Background: the returning run of a crawler track would sag between its wheels. Three guides a track carry it, 12 a year in all.

Heights are above the top of the cross member that the guide sits on:
- Cross member: 20 mm long in the chain's direction, 56 wide with the middle 22 open, and an M4 thread 14.5 each side of the middle.
- Each screw has a steel sleeve standing on the member: neck 6.9, 3 high, then a 9.5 collar up to 4.5. Button head on top, up to 6.7.
- Two roller chains, centred 23.3 each side: pitch 25.4, inner width 7.95. Undersides of the rollers at 9.7, of the link plates at 7.6.
- The three guides share up to 50 N. The chains run at 0.18 m/s, without added oil, in salt spray.

Acetal slides dry against nickel-plated chain and does not rust, so the guide is one milled piece without separate wear strips.

Two rails, 7 mm wide, stand between the link plates and carry the rollers. Their tops lie at 9.5 mm, about 0.2 mm under a straight chain, so they touch only when it sags. The deck between them stays at 6 mm, 1.6 mm under the link plates.

At 80 mm long, the guide spans about three chain pitches. The rail ends have 2 mm chamfers, so an arriving roller climbs on instead of striking an edge.

Underneath, a groove 20.1 mm wide and 2 mm deep straddles the cross member and stops the guide from turning or creeping with the chain. Stepped holes take the sleeves. Their collars hold 3 mm of plastic, while the screw's clamping force passes through steel.

The part in FreeCAD (millimetres):

```python
"""Chain guide. z = 0 is its underside, 2 mm below the top of the cross member; the chains run along y."""

import FreeCAD as App
import Part
from FreeCAD import Vector

SEAT_PLAY = 0.1
TAB_X = 12.7
CHAIN_SCREW_X = 36
CHAIN_X = CHAIN_SCREW_X - TAB_X
CROSS_T = 20
CROSS_W = 56
GUIDE_L, GUIDE_T, GUIDE_GROOVE, RAIL_W, RAIL_H = 80, 8, 2, 7, 11.5  # upper guides: 0.2 under the rollers
GUIDE_SCREW_X, GUIDE_SEAT_Z, COLLAR_T = 14.5, 6.5, 1.5


def box(length, width, height, x=0):
    return Part.makeBox(length, width, height, Vector(x - length / 2, -width / 2, 0))


def drilled(shape, places, d, depth):
    return shape.cut([Part.makeCylinder(d / 2, depth, p, Vector(0, 0, -1)) for p in places])


guide = box(CROSS_W, GUIDE_L, GUIDE_T)
guide = guide.fuse([box(RAIL_W, GUIDE_L, RAIL_H, s * CHAIN_X) for s in (-1, 1)]).removeSplitter()
rail_ends = [
    e for e in guide.Edges
    if abs(e.CenterOfMass.z - RAIL_H) < 0.01 and abs(abs(e.CenterOfMass.y) - GUIDE_L / 2) < 0.01
]
guide = guide.makeChamfer(2, rail_ends)
guide = guide.cut(box(CROSS_W, CROSS_T + SEAT_PLAY, GUIDE_GROOVE))
seats = [Vector(s * GUIDE_SCREW_X, 0, GUIDE_T) for s in (-1, 1)]
guide = drilled(guide, seats, 10, GUIDE_T - GUIDE_SEAT_Z + COLLAR_T)
guide = drilled(guide, seats, 7, GUIDE_T)

result = guide.removeSplitter()
Part.show(result)
```
